The left wall of a robot's torso carries the arm and ties waist, chest and top together. From the waist pivot (x right, y forward, z up), its inner face is x = −98. A waist piece is screwed there by M5 at y = −28 and 8, z = 47 and 110; a top plate lies on z = 344 (M5 at y = −46, 62) and a chest plate on y = 80 (M4 at z = 56, 176, 330). Two battery bays each take 2.9 mm screws at y = −83 (35 above and below their middles, z = 171 and 269) and y = −12 (39 below). Fingers must reach latches at y = −68, z = 187 and 285, the lower through an air scoop held by M3 at y = −70.5, z = 174 and 235. The shoulder's 80 mm drive passes at y = 7, z = 286; its cup needs six M4 on 93 mm at x = −144. Peak torque is 97 N m; 400 a year.

The shoulder's cup stands 46 mm outside the frame's inner face. A separate bracket would add a joint where the arm's load enters, so the wall itself sweeps out to the cup on a 45 mm radius. I mill the piece from 6061 plate on both sides and accept the chips.

The flare is hollowed from inside in steps and ends in a ring 10 mm thick, with threads for the six M4. At 97 N m each carries 97 / 0.0465 / 6 = 350 N.

Elsewhere the wall is 10 mm thick, so top and chest plates can be screwed into its edges. Pockets from outside leave a 2 mm floor, and 2.6 mm diagonal ribs keep the front part stiff. Some cells at the front edge go right through; the ribs beside those are only 1.9 mm.

One window under the scoop lets in air and a finger for the lower latch, and a second serves the upper one. A small open box stands below the scoop. Two M3 threads in the rear edge are for a later cover.

The model, in build123d:

```python
"""Left side frame."""

import math
from dataclasses import dataclass
from build123d import *

SHOULDER_Y = 7
SHOULDER_UP = 286
PITCH = {2: 0.4, 2.5: 0.45, 3: 0.5, 4: 0.7, 5: 0.8, 6: 1.0}  # ISO metric coarse
CLEAR = {2.5: 2.9, 3: 3.4, 4: 4.5, 5: 5.5, 6: 6.6}  # ISO 273 medium
COUNTERBORE = {2.5: 5.2, 3: 6.5, 4: 7.8, 5: 10.5, 6: 11}
SLIDE = 0.1
FLOAT = 0.2
SEAL_W = 4
ENCODER_T = 3.5
NIP = 0.1
SHIELD_T, PAD_T, BOARD_T, BOARD_ROOM = 1.5, 0.5, 1.6, 5.5
CAP_T = 1.5
HOLDER_LENGTH = 8
STAGE_EFFICIENCY = 0.97
GEAR_PLAY = 0.2
BOSS_H = 4
PHASE_ANGLE = 270
MOUNT_ANGLES = OUTPUT_ANGLES = (30, 90, 150, 210, 270, 330)


@dataclass(frozen=True)
class Stage:
    """One planetary stage with a fixed ring gear."""
    module: float
    sun: int
    ring: int
    planets: int
    face: float
    plate: float  # room for its carrier

    ratio = property(lambda g: 1 + g.ring / g.sun)
    sun_d = property(lambda g: g.module * g.sun)
    ring_d = property(lambda g: g.module * g.ring)
    width = property(lambda g: g.face + 2 * GEAR_PLAY)


@dataclass(frozen=True)
class Drive:
    name: str
    d: float  # housing
    proud: float  # output face ahead of the clamp ring
    motor: tuple  # stator outside, stack, length over windings, stator bore, rotor bore, bare rim
    torque: tuple  # motor: rated N m, peak N m, rpm
    stages: tuple  # from the motor to the output
    roller: tuple  # crossed roller bearing: bore, outside, width, rollers' circle
    seal: tuple  # bore, outside
    gear: tuple  # reducer: outside, length ahead of the windings
    bearings: tuple  # of the rotor: front, rear
    shank: float  # of the first sun gear
    tube: tuple  # cable tube: outside, bore
    output: tuple  # bolt circle, thread, thread depth
    dowels: tuple  # on the output's bolt circle: diameter, length, depth in the flange, angles
    carrier: tuple  # bolt circle, screw, length, depth of the head's seat, drive boss
    clamp: tuple  # clamp ring: bolt circle, screw, length, angles
    mount: float  # bolt circle of six M3 in the front face
    rear: tuple  # bolt circle, screw
    cap_d: float
    board: tuple  # diameter, bolt circle, middle hole
    encoders: tuple  # outside of the output's ring; inside and outside of the rotor's
    leads: tuple  # phase leads: radius, degrees apart, diameter
    socket: tuple  # with its plug: long, wide, high, radius of the plug's end, peak amps
    grams: tuple  # stack, windings, magnets, outer ring, inner ring, reducer case, carrier, sun

    body = property(lambda s: s.d - SLIDE)
    front = property(lambda s: -s.proud)
    roller_front = property(lambda s: s.front - SEAL_W)
    clamp_back = property(lambda s: s.roller_front - 1)
    face = property(lambda s: s.clamp_back - NIP)
    gear_front = property(lambda s: s.roller_front - s.roller[2])
    gear_back = property(lambda s: s.gear_front - s.gear[1])
    rib = property(lambda s: s.gear_back + 2.5)
    gear_end = property(lambda s: s.gear_front - sum(g.width + g.plate for g in s.stages))
    nose = property(lambda s: s.gear_end - 0.5 - BALL_BEARINGS[s.bearings[0]][2])
    tip = property(lambda s: s.gear_end - 0.3)
    hollow = property(lambda s: s.tube[0] + 1)
    overhang = property(lambda s: (s.motor[2] - s.motor[1]) / 2)
    stack_front = property(lambda s: s.gear_back - 1 - s.overhang)
    stack_back = property(lambda s: s.stack_front - s.motor[1])
    back = property(lambda s: s.stack_back - s.overhang - 2.5)
    cap_seat = property(lambda s: s.back - SHIELD_T)
    board_z = property(lambda s: s.cap_seat - 1.5 - PAD_T)
    encoder_z = property(lambda s: s.board_z + 1.5)
    bearing_z = property(lambda s: s.encoder_z + ENCODER_T + 1.5)
    recess = property(lambda s: s.encoders[2] + 1.4)  # in the end shield, round the encoders
    plug_z = property(lambda s: s.board_z - BOARD_T - s.socket[2] / 2)
    end = property(lambda s: s.board_z - BOARD_T - BOARD_ROOM - CAP_T)
    bearing = property(lambda s: s.bearings[1])
    shaft = property(lambda s: BALL_BEARINGS[s.bearing][0])
    nose_d = property(lambda s: BALL_BEARINGS[s.bearings[0]][0])
    tube_end = property(lambda s: s.board_z - BOARD_T + FLOAT)
    carrier_thread = property(lambda s: BOSS_H + s.stages[-1].plate)
    phase_angles = property(lambda s: [PHASE_ANGLE + k * s.leads[1] for k in (1, 0, -1)])
    socket_r = property(lambda s: s.socket[3] - s.socket[0] / 2)
    holder_r = property(lambda s: s.socket[3] - HOLDER_LENGTH / 2)
    ratio = property(lambda s: math.prod(g.ratio for g in s.stages))
    gain = property(lambda s: s.ratio * STAGE_EFFICIENCY ** len(s.stages))
    rated = property(lambda s: int(s.torque[0] * s.gain))
    peak = property(lambda s: int(s.torque[1] * s.gain))
    speed = property(lambda s: int(6 * s.torque[2] / s.ratio))


MEDIUM = Drive("Medium", d=80, proud=6, motor=(70, 10, 20, 51, 40, 2), torque=(0.75, 2.1, 4500),
               stages=(Stage(0.4, 42, 90, 4, 2, 1.2), Stage(0.5, 36, 100, 4, 2.6, 1.2), Stage(0.6, 30, 98, 4, 5, 1.7)),
               roller=(40, 65, 10, 52), seal=(50, 58), gear=(65, 10), bearings=(6704, 6803), shank=16, tube=(13, 12), output=(31, 4, 9.2), dowels=(4, 12, 7, (60, 300)),
               carrier=(31, 4, 12, 9, 7), clamp=(73, 2.5, 8, range(0, 360, 60)), mount=73, rear=(75, 2.5), cap_d=68, board=(63, 52, 14.5), encoders=(24, 31, 36),
               leads=(29, 21, 1.8), socket=(18, 14, 5.4, 30, 40), grams=(89, 103, 72, 93, 67, 86, 72, 44))
FRAME_COVER_HOLES = (68, 100)
CRADLE_BACK = -38
CRADLE_TOP = 121
CRADLE_SCREWS, RAIL_SCREWS = ((-28, 110), (8, 110), (-28, 47), (8, 47)), ((-26, 32), (8, 32))
FRAME_IN, FRAME_T, FRAME_BACK, FRAME_FRONT, FRAME_BOTTOM, FRAME_TOP = 98, 10, -90, 80, 40, 344
LATTICE_Y, LATTICE_Z, LATTICE_PITCH, LATTICE_RIB, LATTICE_CORNER, FRAME_WEB = 45, 84, (52, 46), 2.6, 4.2, 2
FRAME_POCKETS = (((-29, 55), (13, 55), (-29, 98)), ((16, 57), (16, 102), (-28, 102)), ((-22, 142), (12, 132), (-8, 153), (13, 176), (-8, 199), (-22, 199)))
FRAME_WINDOW, FRAME_BOX, BOX_WALL, BOX_OUT = ((-76, -33), (180, 230)), ((-60, -27), (123, 164)), 2.5, 26  # behind the air duct; the open box under it
TOP_SCREWS = (-46, 62)
APRON = (-54, 3, 24)
CHEST_SCREWS = (56, 176, 330)
BARREL_END = 144
BARREL_PCD = 93
FLARE, FLARE_FOOT, FLARE_SUNK = 45, 94, 0.3  # the side frame sweeps out to the shoulder on this radius, from a circle of that radius
FLARE_TRIM = ((-100, 243), (-27, 243, 6.2), (-3, 231, 6.2), (-3, 180), (-100, 180))  # cleared for the air duct
FLARE_STEPS = ((49.5, 134), (54, 126), (60, 118), (68, 112), (79, 107), (88, 105))  # its hollow: radius, floor
FLARE_LIMIT = ((-77, 247), (70, 247), (70, 322, 0), (55, 324, 4), (55, 341), (-39, 341), (-39, 326, 4), (-57, 326), (-63, 313, 4), (-77, 313))
BAY_Z = (171, 269)
BAY_SCREWS = ((-83, 35), (-83, -35), (-12, -39))
LATCH_Y = -68
LATCH_Z = 16
DUCT = (-79, -26, 32, (167, 242))
DUCT_SCREW = (-70.5, 30.5, 2.5)
BALL_BEARINGS = {6702: (15, 21, 4, 16.8), 6704: (20, 27, 4, 22.4), 6801: (12, 21, 5, 14.9), 6802: (15, 24, 5, 17.9), 6803: (17, 26, 5, 19.9), 6804: (20, 32, 7, 23.8),
                 6905: (25, 42, 9, 30.3)}  # bore, outside, width, inner ring's shoulder
UP, DOWN = (Align.CENTER, Align.CENTER, Align.MIN), (Align.CENTER, Align.CENTER, Align.MAX)
ADD, CUT, KEEP = Mode.ADD, Mode.SUBTRACT, Mode.INTERSECT
X = Vector(1, 0, 0)
Y = Vector(0, 1, 0)
HERE = Location()
OVER = Rot(180, 0, 0)
BOTH = (1, -1)


def facing(point, normal, across=None):
    """A frame at the point, with its z along the normal."""
    return Location(Plane(point, x_dir=across, z_dir=normal))


def polar(radius, angle):
    return radius * math.cos(math.radians(angle)), radius * math.sin(math.radians(angle))


def circle_of(pcd, angles, z=0, at=HERE, flip=False):
    """Frames on a bolt circle; flip turns their z over."""
    return [at * Pos(*polar(pcd / 2, a), z) * (OVER if flip else HERE) for a in angles]


def within(frame, spots):
    return [frame * spot for spot in spots]


def lifted(spots, by):
    return [spot * Pos(0, 0, by) for spot in spots]


def outline(points):
    """A face through points (u, v) or (u, v, corner radius)."""
    with BuildSketch() as sketch:
        Polygon(*[p[:2] for p in points], align=None)
        for u, v, radius in (p for p in points if len(p) > 2 and p[2]):
            fillet(sketch.vertices().sort_by_distance((u, v, 0))[0], radius)
    return sketch.sketch.face()


def rectangle(u, v, radius=0):
    return outline([(u[0], v[0], radius), (u[1], v[0], radius), (u[1], v[1], radius), (u[0], v[1], radius)])


def round_pocket(centre, radius, limit, corner):
    """What lies in both a circle and an outline, with the corners that a cutter leaves."""
    with BuildSketch() as sketch:
        with Locations(centre):
            Circle(radius)
        add(outline(limit), mode=KEEP)
        offset(amount=-corner)
        offset(amount=corner)
    return sketch.sketch.face()


def prism(shape, plane, low, high, mode=ADD):
    face = outline(shape) if isinstance(shape, (tuple, list)) else shape
    extrude(plane.offset(min(low, high)) * face, abs(high - low), dir=plane.z_dir, mode=mode)


def along_x(shape, low, high, mode=ADD):
    """Extrudes an outline in (y, z)."""
    prism(shape, Plane.YZ, low, high, mode)


def disc(d, low, high, at=HERE, mode=ADD):
    with Locations(at * Pos(0, 0, min(low, high))):
        Cylinder(d / 2, abs(high - low), align=UP, mode=mode)


def posts(spots, d, depth, mode=ADD):
    """Cylinders from each frame down its z."""
    with Locations(*spots):
        Cylinder(d / 2, depth, align=DOWN, mode=mode)


def drill(spots, d, depth):
    posts(spots, d, depth, CUT)


def tap(spots, size, depth):
    """Blind tapped holes; the core drill runs two pitches deeper."""
    drill(lifted(spots, 0.5), size, depth + 0.5)
    drill(spots, round((size - PITCH[size]) * 20) / 20, depth + 2 * PITCH[size])


def pass_screws(spots, size, grip, sunk=0):
    """Clearance holes under screw heads that lie at the frames, counterbored if sunk."""
    drill(lifted(spots, 0.01), CLEAR[size], grip + 0.02)
    if sunk:
        drill(lifted(spots, sunk), COUNTERBORE[size], sunk)


CRADLE_SIDE, RAIL_SIDE = ([facing((FRAME_IN, y, z), X) for y, z in spots] for spots in (CRADLE_SCREWS, RAIL_SCREWS))
FRAME_MID, FRAME_OUT = FRAME_IN + FRAME_T / 2, FRAME_IN + FRAME_T
BAY_SPOTS = [facing((FRAME_OUT, y, z), X) for y, z in BAY_SCREWS]
FLARE_AXIS = facing((0, SHOULDER_Y, SHOULDER_UP), X, Y)
FLARE_TOP = FRAME_OUT + FLARE - FLARE_SUNK  # where the centre of its curve lies
DUCT_AT = Pos(FRAME_OUT, 0, sum(DUCT[3]) / 2)
DUCT_SPOTS = [facing((DUCT_SCREW[2], DUCT_SCREW[0], i * DUCT_SCREW[1]), X) for i in BOTH]


def flare_radius(x):
    return FLARE_FOOT - math.sqrt(FLARE ** 2 - (FLARE_TOP - x) ** 2)


def lattice():
    """The cells between the diagonal ribs: those with a floor, and those that go through."""
    (wide, high), r = LATTICE_PITCH, LATTICE_CORNER
    u, v = (size / 2 - LATTICE_RIB / 2 * math.hypot(wide, high) / other for size, other in ((wide, high), (high, wide)))
    diamond = lambda y, z: [(y - u, z, r), (y, z - v, r), (y + u, z, r), (y, z + v, r)]
    half = lambda y, z, way: [(y - way * u, z, r), (y, z - v, r), (y, z + v, r)]
    rows = [LATTICE_Z + k * high for k in range(4)]
    floored = [diamond(LATTICE_Y, z) for z in rows] + [diamond(LATTICE_Y - wide / 2, z + high / 2) for z in rows[1:3]] + [half(LATTICE_Y - wide / 2, rows[0] + high / 2, -1)]
    return floored, [half(LATTICE_Y + wide / 2 - 1, z + high / 2, 1) for z in rows[:3]]


def make_right_side_frame():
    """A ribbed wall that sweeps out into the shoulder, where it carries the pitch drive's cup."""
    (back, front), (low, top), wall, web = *FRAME_BOX, BOX_WALL, FRAME_IN + FRAME_WEB
    floored, through = lattice()
    with BuildSketch(Plane.XZ) as section:
        with BuildLine():
            Polyline((flare_radius(BARREL_END), BARREL_END), (0, BARREL_END), (0, FRAME_IN), (FRAME_TOP, FRAME_IN), (FRAME_TOP, FRAME_OUT), (flare_radius(FRAME_OUT), FRAME_OUT))
            ThreePointArc(*((flare_radius(x), x) for x in (FRAME_OUT, (FRAME_OUT + BARREL_END) / 2, BARREL_END)))
        make_face()
    with BuildPart() as frame:
        revolve(FLARE_AXIS * Rot(0, 0, 180) * section.sketch.face(), Axis(FLARE_AXIS))
        along_x([(CRADLE_BACK, FRAME_BOTTOM), (FRAME_FRONT, FRAME_BOTTOM), (FRAME_FRONT, FRAME_TOP, 6), (APRON[0], FRAME_TOP, 3), (-66, 318, 10), (FRAME_BACK, 318, 10),
                 (FRAME_BACK, CRADLE_TOP + 1, 6), (CRADLE_BACK, CRADLE_TOP + 1, 8.5)], FRAME_IN, BARREL_END, KEEP)
        along_x(FLARE_TRIM, FRAME_OUT, BARREL_END, CUT)
        along_x(rectangle((back, front), (low, top), 1), FRAME_OUT, FRAME_OUT + BOX_OUT)
        along_x(rectangle((back - 16, front - wall), (low + wall, top - wall), 4.2), web, BARREL_END, CUT)
        for cell in floored + [[(y, z, LATTICE_CORNER) for y, z in pocket] for pocket in FRAME_POCKETS]:
            along_x(cell, web, BARREL_END, CUT)
        for cell in (*through, rectangle(*FRAME_WINDOW, 4.2)):
            along_x(cell, FRAME_IN, BARREL_END, CUT)
        disc(2 * FLARE_STEPS[0][0], FRAME_IN, FLARE_STEPS[0][1], FLARE_AXIS, CUT)
        for radius, floor in FLARE_STEPS[1:]:
            along_x(round_pocket((SHOULDER_Y, SHOULDER_UP), radius, FLARE_LIMIT, 6.2), FRAME_IN, floor, CUT)
        disc(MEDIUM.d + 2, FRAME_IN, BARREL_END, FLARE_AXIS, CUT)
        drill(circle_of(BARREL_PCD, MOUNT_ANGLES, BARREL_END, FLARE_AXIS), 4, BARREL_END - FLARE_STEPS[0][1])
        along_x(rectangle((LATCH_Y - 5, LATCH_Y + 14), (BAY_Z[1] + LATCH_Z - 12, BAY_Z[1] + LATCH_Z + 12), 4.2), FRAME_IN, BARREL_END, CUT)  # for a finger to the upper latch; the duct's window serves the lower one
        pass_screws(lifted(CRADLE_SIDE, FRAME_T), 5, FRAME_T)
        pass_screws([Pos(0, 0, bay) * spot for spot in BAY_SPOTS for bay in BAY_Z], 3, FRAME_T)
        drill(within(DUCT_AT, lifted(DUCT_SPOTS, -DUCT_SCREW[2])), 3, FRAME_T)
        tap([Pos(FRAME_MID, y, FRAME_TOP) for y in TOP_SCREWS], 5, 12)
        tap([facing((FRAME_MID, FRAME_FRONT, z), Y) for z in CHEST_SCREWS], 4, 8)
        tap([facing((FRAME_MID, CRADLE_BACK, z), -Y) for z in FRAME_COVER_HOLES], 3, 5)
    return frame.part


piece = make_right_side_frame()

with BuildPart() as twin:
    add(mirror(piece, Plane.YZ, mode=Mode.PRIVATE))

result = twin.part
```
